- Outlines a robot's white forearm panel for video tracking from the side.
- Datum: the elbow axis; x toward the hand, y up, in mm.
- Panel corners: (−14, −32), (26.5, −32), (26.5, 9.5) and (−1, 9.5).
- The panel is cut away round the elbow servo's collar: radius 7 about the datum, open upward at the same width. Nothing may stick out over that gap.
- A hand panel follows 0.5 ahead of the front edge. It has no dark line on that side, so this part must show where the two meet.
- The elbow's horn sweeps 1.5 above the panel's face and must not rub.
- No load, indoors, replaceable. Two are needed each year.

With only 1.5 mm under the moving horn, the mark has to be thin. Adhesive PET film of 0.2 mm leaves 1.3 mm of air. It is black, for contrast with the white panel, and peels off when it needs replacing.

The line is 2.5 mm wide and follows the panel's edge. That keeps most of the small panel white. The front edge carries the full line, because it also separates forearm from hand in the picture.

Round the elbow the film is cut to the panel's own gap, so no free edge can lift into the servo's collar. This opens the frame at its upper rear corner. What remains is still one strip, running from the top edge round the front and bottom and back up toward the elbow, and it can be laid in one go.

The part in CadQuery (millimetres):

```python
"""Forearm border."""

import cadquery as cq

FILM = 0.2
BORDER = 2.5
COLLAR_D = 13
FOREARM_L = 26.5
FOREARM_UP = 9.5
FOREARM_DOWN = 32
FOREARM_HEEL = 14


def border(points, width):
    """A strip of film along the inside of an outline."""
    film = cq.Workplane("XY").polyline(points).close().extrude(FILM)
    inside = cq.Workplane("XY").polyline(points).close().offset2D(-width, "intersection").extrude(FILM)
    return film.cut(inside)


def collar_notch():
    radius = COLLAR_D / 2 + 0.5
    slot = cq.Workplane("XY").center(0, FOREARM_UP).rect(2 * radius, 2 * FOREARM_UP).extrude(FILM)
    return cq.Workplane("XY").circle(radius).extrude(FILM).union(slot)


def make_forearm_border():
    outline = [(-FOREARM_HEEL, -FOREARM_DOWN), (FOREARM_L, -FOREARM_DOWN), (FOREARM_L, FOREARM_UP), (-1, FOREARM_UP)]
    return border(outline, BORDER).cut(collar_notch())


result = make_forearm_border()
```
